Main housing of a magnetic pipe crawler, 150 a year. Datum: front face y 0, centreline x 0, axle line z 0.

- Axles at x ±70, along y: bearings 32 × 9 from y 25, seals 28 × 7 ending at y 88.5. Wheels 60 across, 26 wide, start at y −2.
- Module 1 gears, 12 wide, from y 89.5: 44 teeth on the axles, 50 on 10 mm pins at x ±36, z 32.4, 22 at x 0, z 32. A rear cover joins at y 102.5 on a 0.5 mm gasket; it carries the axles' rear bearings, 32 × 9 from y 106, and the rear ends of the idler pins.
- From above: board 152 × 53, and under it a driver 56 × 38 × 16.
- Over the board: a left and a right cover on gaskets at z 61.5, each with two M4 in this part, y 8, x 44 and 92 from the centreline; between them a lid, its foam seal on z 80.6.
- Slide bracket on the front: four M4, x ±19, z 35 and 55. Its 12 mm thick lug, radius 9, swings 20 degrees each way about z 79, just behind the front face.
- Wire feeder on the left: four M5, y 36 and 64, z 39 and 55.
- Handle legs, 12 mm, at y 20, z 44; 500 N a handle.

Smallest pipe 168.3 mm. Dust and spatter.

One block has to keep axles, idlers and slide in line, so I mill it from 6061-T6 and anodise it. The front bearing seats, seal seats and idler pin holes are bored in this one piece. That alone doesn't fix the centres between idlers and axle gears: the middle of the gears lies 66 mm along the 81 mm from front to rear bearings, so the rear seats, in the cover, set four fifths of the axle's place there. The idler pins locate the cover, and its bearing seats must be bored true to its pin holes.

The wheel wells are 63 mm, 1.5 mm clear of the treads. The bearing seats are bored 0.02 mm under 32 for a press fit. The belly is an arch of 150 mm radius, 4 mm above the axle line at its top, so a 168.3 mm pipe passes 10 mm below. The axle bosses have a 27.5 mm radius, 2.5 mm inside the treads. Between bosses the metal is cut away and the axles lie open.

The gear room is 14 mm deep for 12 mm gears. The board's bay has its floor at z 44, with a deeper pocket to z 16 for the driver. A central spine, 70 wide, rises to z 84 behind the slide bracket, and is notched 36 mm wide for the swinging lug.

The part in FreeCAD (millimetres):

```python
"""Body."""

import math

import FreeCAD as App
import Part
from FreeCAD import Vector

WHEELBASE = 140
AXLE_XS = (-WHEELBASE / 2, WHEELBASE / 2)
HALF, LEDGE, LENGTH = 100, 104, 140
SEAM = 62
SPINE = 35
RIDGE = 84
LID = 2
ARCH_R, ARCH_TOP, BOSS_R, BLEND = 150, 4, 27.5, 8.5  # the arch clears pipe from 150 mm
RING_R, RING_PROUD, WELL_R, WELL = 42, 2, 31.5, 25
SPLIT, GASKET, GEAR_ROOM = 102.5, 0.5, 14
DECK = SEAM - GASKET
WINDOW_X, WINDOW_YS, WINDOW_TOP = 38, (38, 77), 30
BAY_X = 80
BAY_YS = (17, 74)
BAY_FLOOR = 44
DRIVER_Z = 16
BAY_MIDDLE = sum(BAY_YS) / 2
NOTCH_X, NOTCH_FLOOR, NOTCH_DEPTHS, NOTCH_R = 18, 66, (13.5, 16), 4.5
LID_YS = (NOTCH_DEPTHS[0], 80)
LID_SEAL_X = 40
LID_SEAL_ROOM = 1.4
VENT = (54, 50)
COVER_SCREWS = [(x, y) for x in (44, 92) for y in (8, LENGTH - 8)]
GEAR_COVER_SCREWS = [(-74, 51), (74, 51)]
BELLY_SCREWS = [(-16, 7.3), (16, 7.3)]  # squeeze the gasket's lower edge
BOARD_SCREWS = [(x, y) for x in (-72, -35, 35, 72) for y in (-22, 22)]
DRIVER_SCREWS = [(-24, 0), (24, 0)]
HANDLE_D = 12
HANDLE_Z = 44
HANDLE_YS = (20, 120)
HANDLE_IN = 17
HANDLE_PIN = 11
AXLE_D = 18
AXLE_BEARING, SEAL = (15, 32, 9), (18, 28, 7)  # 6002-2RS and a radial lip seal
MODULE = 1
PINION_TEETH = 22
IDLER_TEETH = 50
AXLE_TEETH = 44
MOTOR_Z = 32
IDLER_PIN = (10, 28)
IDLER_PIN_IN = 7.5


def idler_centre():
    """Where an idler meshes with both the pinion and the right axle gear."""
    near, far = MODULE * (PINION_TEETH + IDLER_TEETH) / 2, MODULE * (IDLER_TEETH + AXLE_TEETH) / 2
    span = math.hypot(WHEELBASE / 2, MOTOR_Z)
    angle = math.acos((near**2 + span**2 - far**2) / (2 * near * span)) - math.atan2(MOTOR_Z, WHEELBASE / 2)
    return near * math.cos(angle), MOTOR_Z + near * math.sin(angle)


IDLERS = [(s * idler_centre()[0], idler_centre()[1]) for s in (-1, 1)]
PIVOT_Z = 79
FRONT_SCREWS = [(x, z) for x in (-19, 19) for z in (-44, -24)]
TIE_SCREWS = [(-28, -6), (28, -6)]
FEED_Y = 50
FEED_Z = 118
POST_SCREWS = [(y, z) for y in (-14, 14) for z in (-79, -63)]
TIGHT, SEAT_TIGHT = 0.03, 0.02  # reamed under a dowel, bored under a bearing
PITCH = {3: 0.5, 4: 0.7, 5: 0.8, 6: 1, 8: 1.25}
CLEARANCE = {3: 3.4, 4: 4.5, 5: 5.5, 6: 6.6}
COUNTERBORE = {3: 6.5, 4: 8, 5: 9.5}
LEFT, RIGHT = Vector(-1, 0, 0), Vector(1, 0, 0)
FRONT, BACK = Vector(0, -1, 0), Vector(0, 1, 0)
UP = Vector(0, 0, 1)


def polar(r, angle):
    return Vector(r * math.cos(angle), 0, r * math.sin(angle))


def arc(centre, r, start, end):
    """An arc seen from the front, anticlockwise from the direction of start to that of end."""
    a, b = [math.atan2(p.z - centre.z, p.x - centre.x) for p in (start, end)]
    if b < a:
        b += 2 * math.pi
    return Part.Arc(*[centre + polar(r, t) for t in (a, (a + b) / 2, b)]).toShape()


def meet(a, ra, b, rb):
    """The point ra from a and rb from b, on the left of the way from a to b."""
    way = b - a
    span = way.Length
    along = (ra**2 - rb**2 + span**2) / (2 * span)
    aside = math.sqrt(ra**2 - along**2)
    return a + way * (along / span) + Vector(-way.z, 0, way.x) * (aside / span)


def block(xs, ys, zs, r=0):
    """A box, with its upright edges rounded by r."""
    box = Part.makeBox(abs(xs[1] - xs[0]), ys[1] - ys[0], zs[1] - zs[0], Vector(min(xs), ys[0], zs[0]))
    if r:
        box = box.makeFillet(r, [e for e in box.Edges if e.BoundBox.ZLength > 0.1])
    return box


def hole(point, way, d, depth, lead=0):
    """A hole sunk from a face that looks along way."""
    tools = [Part.makeCylinder(d / 2, depth, point, way * -1)]
    if lead:
        tools.append(Part.makeCone(d / 2 + lead, d / 2, lead, point, way * -1))
    return tools


def tapped(point, way, d, depth):
    """A blind thread, drilled three pitches deeper."""
    pitch = PITCH[d]
    return hole(point, way, d, depth) + hole(point, way, d - pitch, depth + 3 * pitch)


def counterbored(point, way, d, depth, sink):
    return hole(point, way, CLEARANCE[d], depth) + hole(point, way, COUNTERBORE[d], sink)


def hull():
    """The housing's section: arched belly, two bearing bosses, ledges, and the spine between the covers."""
    x = WHEELBASE / 2
    boss, arch = Vector(x, 0, 0), Vector(0, 0, ARCH_TOP - ARCH_R)
    touch = boss + polar(BOSS_R, -math.acos(BOSS_R / (LEDGE - x)))
    tip = Vector(LEDGE, 0, math.sqrt(RING_R**2 - (LEDGE - x) ** 2))
    corner = Vector(HALF, 0, math.sqrt(RING_R**2 - (HALF - x) ** 2))
    # Blend from the side wall to the ledge
    trim = BLEND * math.tan(math.atan2(tip.x - corner.x, corner.z - tip.z) / 2)
    above = corner + UP * trim
    below = corner + (tip - corner).normalize() * trim
    # Blend from the boss to the arch
    blend = meet(arch, ARCH_R - BLEND, boss, BOSS_R + BLEND)

    # From the ridge down the right side to the arch
    half = Part.makePolygon([Vector(SPINE, 0, RIDGE), Vector(SPINE, 0, DECK), Vector(HALF, 0, DECK), above]).Edges
    half.append(arc(above + RIGHT * BLEND, BLEND, above, below))
    half += Part.makePolygon([below, tip, Vector(LEDGE, 0, 0), touch]).Edges
    half.append(arc(boss, BOSS_R, blend, touch))
    half.append(arc(blend, BLEND, boss, blend * 2 - arch))
    belly = arc(arch, ARCH_R, blend, Vector(-blend.x, 0, blend.z))
    other_half = [e.mirror(Vector(0, 0, 0), RIGHT) for e in reversed(half)]
    ridge = Part.LineSegment(Vector(-SPINE, 0, RIDGE), Vector(SPINE, 0, RIDGE)).toShape()
    return Part.Face(Part.Wire(half + [belly] + other_half + [ridge]))


def wheel_rings():
    """The raised rings round the wheel wells."""
    plate = hull().extrude(FRONT * RING_PROUD)
    return [plate.common(Part.makeCylinder(RING_R, 10, Vector(x, -5, 0), BACK)) for x in AXLE_XS]


def gear_room(y):
    r = 3.5
    axles = [(Vector(x, 0, 0), MODULE * AXLE_TEETH / 2 + 2) for x in AXLE_XS]
    idlers = [(Vector(x, 0, z), MODULE * IDLER_TEETH / 2 + 2) for x, z in IDLERS]
    pinion = (Vector(0, 0, MOTOR_Z), MODULE * PINION_TEETH / 2 + 4)
    row = [axles[0], idlers[0], pinion, idlers[1], axles[1]]
    loop = row + row[-2:0:-1]  # over the top to the right, back along the bottom
    following = loop[1:] + loop[:1]
    blends = [meet(a, ra + r, b, rb + r) for (a, ra), (b, rb) in zip(loop, following)]
    edges = []
    for i, (centre, radius) in enumerate(loop):
        edges.append(arc(centre, radius, blends[i], blends[i - 1]))
        edges.append(arc(blends[i], r, centre, following[i][0]))
    return Part.Face(Part.Wire(edges)).translated(Vector(0, y, 0))


def well_and_bearing(y, way, fit):
    """Wheel wells and bearing seats, from the ring face at y that looks along way."""
    tools = []
    for x in AXLE_XS:
        point = Vector(x, y, 0)
        tools += hole(point, way, 2 * WELL_R, RING_PROUD + WELL)
        tools += hole(point, way, 26, RING_PROUD + WINDOW_YS[0])
        tools += hole(point - way * (RING_PROUD + WELL), way, AXLE_BEARING[1] + fit, AXLE_BEARING[2], 0.5)
    return tools


def handle_sockets(y):
    tools = []
    for s in (-1, 1):
        tools += hole(Vector(s * HALF, y, HANDLE_Z), Vector(s, 0, 0), HANDLE_D + 0.2, HANDLE_IN + 0.5, 0.5)
        pin = Vector(s * (HALF - HANDLE_PIN), y, DECK)
        tools += counterbored(pin, UP, 4, DECK - HANDLE_Z, 4.5)
        tools += tapped(pin, UP, 4, 31)
    return tools


floor = SPLIT - GEAR_ROOM
body = hull().extrude(BACK * SPLIT)
for ring in wheel_rings():
    body = body.fuse(ring)
body = body.removeSplitter()

cuts = well_and_bearing(-RING_PROUD, FRONT, -SEAT_TIGHT)
for s in (-1, 1):  # the axles lie open between their bosses
    cuts.append(block((s * WINDOW_X, s * (LEDGE + 20)), WINDOW_YS, (-BOSS_R - 5, WINDOW_TOP), BLEND))
# Bay for the board, with room for its leads and for the travel driver under it
cuts.append(block((-BAY_X, BAY_X), BAY_YS, (BAY_FLOOR, BAY_FLOOR + RIDGE), BLEND))
cuts.append(block((-31, 31), BAY_YS, (DRIVER_Z, BAY_FLOOR), BLEND))
cuts.append(block((-LID_SEAL_X, LID_SEAL_X), (LID_YS[0] - NOTCH_R, LID_YS[1]), (RIDGE - LID - LID_SEAL_ROOM, RIDGE)))
cuts.append(block((-NOTCH_X, NOTCH_X), (-10, NOTCH_DEPTHS[0]), (NOTCH_FLOOR, NOTCH_FLOOR + RIDGE), NOTCH_R))
cuts.append(gear_room(floor).extrude(BACK * GEAR_ROOM))
for x in AXLE_XS:
    cuts += hole(Vector(x, floor, 0), BACK, SEAL[1], SEAL[2], 0.5)
    cuts += hole(Vector(x, floor, 0), BACK, AXLE_D + 2, floor - WINDOW_YS[1])
for x, z in IDLERS:
    cuts += hole(Vector(x, floor, z), BACK, IDLER_PIN[0] - TIGHT, IDLER_PIN_IN + 1.5, 0.3)
cuts += hole(Vector(0, floor, MOTOR_Z), BACK, 16, 4)
for x, z in GEAR_COVER_SCREWS + [(x, PIVOT_Z + z) for x, z in TIE_SCREWS]:
    cuts += tapped(Vector(x, SPLIT, z), BACK, 5, 12)
for x, z in BELLY_SCREWS:
    cuts += tapped(Vector(x, SPLIT, z), BACK, 4, 10)
for x, z in FRONT_SCREWS:
    cuts += tapped(Vector(x, 0, PIVOT_Z + z), FRONT, 4, 10)
vent = Vector(VENT[0], 0, VENT[1])
cuts += tapped(vent, FRONT, 5, 8)
cuts += hole(vent, FRONT, 5 - PITCH[5], BAY_YS[0])
for x, y in COVER_SCREWS:
    if y < SPLIT:
        for s in (-1, 1):
            cuts += tapped(Vector(s * x, y, DECK), UP, 4, 10)
for x, y in BOARD_SCREWS:
    cuts += tapped(Vector(x, BAY_MIDDLE + y, BAY_FLOOR), UP, 3, 8)
for x, y in DRIVER_SCREWS:
    cuts += tapped(Vector(x, BAY_MIDDLE + y, DRIVER_Z), UP, 3, 7)
for y, z in POST_SCREWS:
    cuts += tapped(Vector(-HALF, FEED_Y + y, FEED_Z + z), LEFT, 5, 10)
cuts += handle_sockets(HANDLE_YS[0])

for tool in cuts:
    body = body.cut(tool)

result = body.removeSplitter()
Part.show(result)
```
